On a tracked robot, a guide backs the lower run of the belt between two wheels. This part holds the guide off the hull. Heights are from the floor.

- The hull's side and the guide's inner leg are parallel upright faces, 32 mm apart.
- Two M6 screws, 24 mm apart and 84 mm up, run through the leg into threads in the hull.
- The leg ends 92 mm up.
- Horns on the moving belt pass below, with their tips 69 mm up, or 71 mm when the belt is pushed up against the guide.
- The tyres on either side leave 56 mm between them at 92 mm up, and more lower down.
- On a step's edge the guide is pushed up with 500 N, 64 mm out from the hull.
- Mud, water and hosing.
- 240 a year.

The part is a distance block that must not rock when the guide is pushed up. I saw it from 50 × 20 mm bar of 6061, 32 mm long, drill it and anodise it. No other shaping is needed.

It stands from 72 to 92 mm above the floor. That leaves 3 mm over the horns, but only 1 mm when the belt is pushed up against the guide. The block ends level with the guide's leg. Its 50 mm length fits between the tyres and reaches 13 mm past each screw.

The push makes a moment of 500 N × 64 mm = 32 N m. The block then bears on its top edge, 8 mm above the screws, so they share 32 N m / 8 mm = 4 kN. That is 2 kN each, or 100 MPa in an M6 thread. Two 6.6 mm clearance holes let the screws clamp guide, block and hull together.

CAD program (OpenSCAD, mm):

```openscad
// Guide spacer.

$fn = 96;

eps = 0.01;
clear_6 = 6.6;  // ISO 273 medium
hull_half = 190;
track_y = 254;
guide_half = 32;
guide_screw_z = 84;
guide_screw_x = 12;
spacer_half = 25;
spacer_z = [72, 92];

spacer_length = track_y - guide_half - hull_half;


module spacer() {
    difference() {
        translate([-spacer_half, hull_half, spacer_z[0]])
            cube([2 * spacer_half, spacer_length, spacer_z[1] - spacer_z[0]]);

        for (s = [-1, 1])
            translate([s * guide_screw_x, hull_half - eps, guide_screw_z])
                rotate([-90, 0, 0])
                    cylinder(d = clear_6, h = spacer_length + 2 * eps);
    }
}


spacer();
```
